A servo motor's stator is a ring of twelve equal teeth, each wound before the ring is closed. Design the sheet from which one tooth is stacked.

- Ring: 58 mm bore, 122.1 mm outside, 64 mm long; shrunk into a smooth housing bore.
- Neighbouring teeth must find each other when pushed together sideways, and are laser welded along the outside.
- Winding: 30 turns of 1.76 mm wire at 1.8 mm pitch, eleven in the first layer, over a 0.25 mm liner.
- End caps locate by a 2.4 mm peg at radius 56 mm.
- A 5 mm locking pin enters one tooth from outside, to radius 58.8 mm.
- Eight-pole rotor at 3,500 rpm; 30 N m at peak.
- 6,000 motors a year.

Eight poles at 3,500 rpm give 233 Hz, which 0.5 mm M400-50A sheet handles at a fair price. That makes 128 sheets a tooth and 9.2 million a year, so each is pierced and blanked in a die from strip with bonding varnish, which then holds the stack.

The tooth is 10 mm wide, to carry the flux at peak torque. Its tip widens to 12 mm and leaves about 3 mm to the next one; no wire has to pass there. The slot is 22.5 mm deep. Eleven wires take 19.8 mm of that and the liner 0.5 mm.

One joint has a round tongue of 1.2 mm radius and the other a groove 0.03 mm larger, which line up the ring. Notches at the outer corners keep the weld seams below the surface that is shrunk in. A slot 5.1 mm wide in the back takes the pin, and the winding machine grips every tooth by it. A 2.5 mm hole takes the cap's peg.

The part in build123d (millimetres):

```python
"""Stator lamination."""

from math import cos, radians, sin
from build123d import *

STATOR_D = 122
PIN_D = 5
TEETH = 12
SHEET = 0.5
HALF_PITCH = 180 / TEETH
BORE_R, TOOTH_W, TIP_W, TIP_BACK, YOKE_FACE = 29, 10, 12, 30.5, 53  # teeth wide enough for three times the stall torque
TONGUE_AT_R, TONGUE_R, WELD_GROOVE_R = 57, 1.2, 1.2  # the seams lie in grooves, under the surface of the fit
KEYWAY_W, KEYWAY_DEEP, PEG_X, PEG_D = PIN_D + 0.1, 2.5, 56, 2.5
SHRINK = 0.1  # the least: the bore is 122 M7, so the fit is 0.1 to 0.14. It loses 0.09 at rated load (housing 93 C); a pin and retaining compound back it up


def polar(r, angle):
    return r * cos(radians(angle)), r * sin(radians(angle))


def figure(corners, plane=Plane.XY):
    """A closed sketch through corners (a, b) or (a, b, radius)."""
    with BuildSketch(plane) as sketch:
        with BuildLine():
            FilletPolyline(*[c[:2] for c in corners], radius=[c[2] if len(c) > 2 else 0 for c in corners], close=True)
        make_face()
    return sketch.sketch


def sector(inner, outer, angle):
    """A piece of a ring, centred on +x."""
    with BuildSketch() as sketch:
        Circle(outer)
        Circle(inner, mode=Mode.SUBTRACT)
        Polygon((0, 0), polar(2 * outer, -angle / 2), polar(2 * outer, angle / 2), mode=Mode.INTERSECT)
    return sketch.sketch


def tooth_outline():
    """One segment of the stator, its tooth along x, with a tongue on one joint and a groove in the other."""
    outer = (STATOR_D + SHRINK) / 2
    with BuildSketch() as tooth:
        add(sector(BORE_R, outer, 2 * HALF_PITCH))
        slot = [(0, TIP_W / 2), (TIP_BACK, TIP_W / 2), (TIP_BACK, TOOTH_W / 2), (YOKE_FACE, TOOTH_W / 2), (YOKE_FACE, outer), (0, outer)]
        add([figure(slot), figure([(x, -y) for x, y in reversed(slot)])], mode=Mode.SUBTRACT)
        with Locations(polar(TONGUE_AT_R, HALF_PITCH)):
            Circle(TONGUE_R)
        with Locations(polar(TONGUE_AT_R, -HALF_PITCH)):
            Circle(TONGUE_R + 0.03, mode=Mode.SUBTRACT)
        with Locations(polar(outer, HALF_PITCH), polar(outer, -HALF_PITCH)):
            Circle(WELD_GROOVE_R, mode=Mode.SUBTRACT)
        with Locations((STATOR_D / 2, 0)):  # the winding machine grips here, and the lowest tooth takes the pin
            RectangleRounded(2 * KEYWAY_DEEP, KEYWAY_W, 0.25, mode=Mode.SUBTRACT)
        with Locations((PEG_X, 0)):
            Circle(PEG_D / 2, mode=Mode.SUBTRACT)
    return tooth.sketch


with BuildPart() as lamination:
    extrude(tooth_outline(), SHEET, dir=(0, 0, 1))

result = lamination.part
```
